To lift a robot's 20 mm tool shaft, a ball screw nut of 20 mm lead is driven from below by a 9 mm belt of 3GT form, from a 44-tooth motor pulley at 1.5:1. The nut's end face looks down, is 43.5 mm across and has six M5 threads, 9 mm deep, on a 31 mm circle; the belt's middle runs 4 mm below this face, a fixed bearing housing begins 3.5 mm above it, and another pulley turns 10.6 mm below. Already screwed to its nut, the pulley is lowered through the slack belt, 2.4 mm thick, between posts on a 73 mm circle. With a tenth lost in the screw, the lift's peak of 810 N means 2.9 N m here, at up to 3,700 rpm, and 1,000 are needed a year.

Sixty-six teeth give the ratio. The pulley is turned from 6061-T6 toothed bar, with teeth 9.8 mm long for the 9 mm belt. At 2.9 N m the belt pulls with only 92 N.

The nut's face lies within the height of the teeth, so the pulley reaches up round the nut: a low boss, 50 mm across, carries a 43.5 mm recess 2 mm deep that centres it. The boss ends 1.5 mm under the fixed housing. The web is 4.7 mm thick, and the six M5 heads sit below it in a 42 mm well. A 22 mm bore clears the shaft.

The lower end, which goes down first, has a turned lip for one low flange, over which the slack belt still passes. The upper end has none. The belt then rests above the flange and can't drop onto the pulley below.

CAD program (CadQuery, mm):

```python
"""Screw pulley. Under the screw nut. z = 0 is the lower end of its teeth; the nut's end face bears at z = 8.9. Its flange leaves 3.9 mm to the frame's posts, where the slack belt needs 2.4."""

import math
import cadquery as cq

LEAD_IN = 0.5
M5_CLEAR = 5.5


def polar(r, angle, centre=(0, 0)):
    return centre[0] + r * math.cos(math.radians(angle)), centre[1] + r * math.sin(math.radians(angle))


def rise(height, angle):
    return height * math.tan(math.radians(angle))


BELT_PITCH = 3
BELT_WIDTH = 9
CORD_DEPTH = 0.38
FLANK_R, FLANK_AT, CROWN_R, TIP_EDGE, GROOVE_PLAY = 1.52, 0.61, 0.85, 0.25, 0.01  # the 3GT tooth, and the room on each side of it in a groove
BELT_ROOM = 0.8
PULLEY_FACE = BELT_WIDTH + BELT_ROOM
SCREW_TEETH = 66
LIFT_BELT_Z = 42.5
BELT_FLANGE_T, LIP_T, LIP_OVER, LIP_H = 0.8, 0.9, 0.8, 0.4  # the flange, and the pulley's lip that is rolled over it


def pitch_radius(teeth):
    return teeth * BELT_PITCH / math.tau


def tip_radius(teeth):
    return round(pitch_radius(teeth) - CORD_DEPTH, 2)


NUT_HUB = 43.5
SCREW_BOLT_CIRCLE = 31
NUT_PULLEY_BORE = 22
SCREW_PULLEY_WELL = 42
NUT_PULLEY_WEB = 4.7
NUT_PULLEY_PILOT = 2
PILOT_BOSS_D = 50
SCREW_FACE_Z = 46.5
SCREW_PULLEY_Z = LIFT_BELT_Z - PULLEY_FACE / 2


def groove(tip):
    """The 3GT form, cut into the rim at +x: two flanks, struck from the belt's land, and a crown that touches both. Its points are the ends and middles of arcs, from the land below it to the land above."""
    flank, crown = FLANK_R + GROOVE_PLAY, CROWN_R + GROOVE_PLAY
    blend = math.degrees(math.acos(FLANK_AT / (FLANK_R - CROWN_R)))
    centre = (tip, -FLANK_AT)

    # the rounded edge touches the tip circle from inside and the flank from outside
    reach, inner, outer = math.hypot(*centre), tip - TIP_EDGE, flank + TIP_EDGE
    swing = math.acos((reach**2 + inner**2 - outer**2) / (2 * reach * inner))
    land = math.degrees(math.atan2(centre[1], centre[0]) + swing)
    edge = polar(inner, land)
    touch = math.degrees(math.atan2(edge[1] - centre[1], edge[0] - centre[0]))

    half = [
        polar(tip, land),
        polar(TIP_EDGE, (land + touch - 180) / 2, edge),
        polar(flank, touch, centre),
        polar(flank, (touch + 90 + blend) / 2, centre),
        polar(flank, 90 + blend, centre),
    ]
    bottom = (tip - rise(FLANK_AT, blend) - crown, 0)
    return [(x, -y) for x, y in half] + [bottom] + half[::-1]


def toothed(teeth, z0, height):
    """A bar with the section of a 3GT pulley; the teeth's tips are rounded so that they don't chafe the belt."""
    tip = tip_radius(teeth)
    period = groove(tip) + [polar(tip, 180 / teeth)]
    points = [
        polar(math.hypot(x, y), math.degrees(math.atan2(y, x)) + 360 * k / teeth)
        for k in range(teeth)
        for x, y in period
    ]
    points.append(points[0])
    section = cq.Workplane("XY", origin=(0, 0, z0)).moveTo(*points[0])
    for middle, end in zip(points[1::2], points[2::2]):
        section = section.threePointArc(middle, end)
    return section.close().extrude(height)


def rim_radius(teeth):
    return round(tip_radius(teeth) + 1.5, 1)


def lip(bore):
    """The corners of the lip round a pulley's bore that holds its flange, rolled over."""
    r = bore / 2
    neck, head = r + LIP_T, r + LIP_T + LIP_OVER
    return [(r, -BELT_FLANGE_T - LIP_H), (head, -BELT_FLANGE_T - LIP_H), (head, -BELT_FLANGE_T), (neck, -BELT_FLANGE_T), (neck, 0)]


SCREW_SEAT = SCREW_FACE_Z - SCREW_PULLEY_Z
SCREW_WEB_Z = SCREW_SEAT - NUT_PULLEY_WEB
SCREW_PULLEY_TOP = SCREW_SEAT + NUT_PULLEY_PILOT
SCREW_PULLEY_RIM = [(rim_radius(SCREW_TEETH), 0), (rim_radius(SCREW_TEETH), PULLEY_FACE)]
SCREW_PULLEY_BOSS = [(PILOT_BOSS_D / 2, PULLEY_FACE), (PILOT_BOSS_D / 2, SCREW_PULLEY_TOP)]
SCREW_PULLEY_INSIDE = [
    (NUT_HUB / 2 + LEAD_IN, SCREW_PULLEY_TOP), (NUT_HUB / 2, SCREW_PULLEY_TOP - LEAD_IN),
    (NUT_HUB / 2, SCREW_SEAT), (NUT_PULLEY_BORE / 2, SCREW_SEAT),
    (NUT_PULLEY_BORE / 2, SCREW_WEB_Z), (SCREW_PULLEY_WELL / 2, SCREW_WEB_Z),
]

pulley = (
    cq.Workplane("XZ")
    .polyline(lip(SCREW_PULLEY_WELL) + SCREW_PULLEY_RIM + SCREW_PULLEY_BOSS + SCREW_PULLEY_INSIDE)
    .close()
    .revolve(360, (0, 0, 0), (0, 1, 0))
    .intersect(toothed(SCREW_TEETH, -PULLEY_FACE, 3 * PULLEY_FACE))
)

bolt_holes = (
    cq.Workplane("XY", origin=(0, 0, SCREW_WEB_Z))
    .polarArray(SCREW_BOLT_CIRCLE / 2, 30, 360, 6)
    .circle(M5_CLEAR / 2)
    .extrude(NUT_PULLEY_WEB)
)

result = pulley.cut(bolt_holes)
```
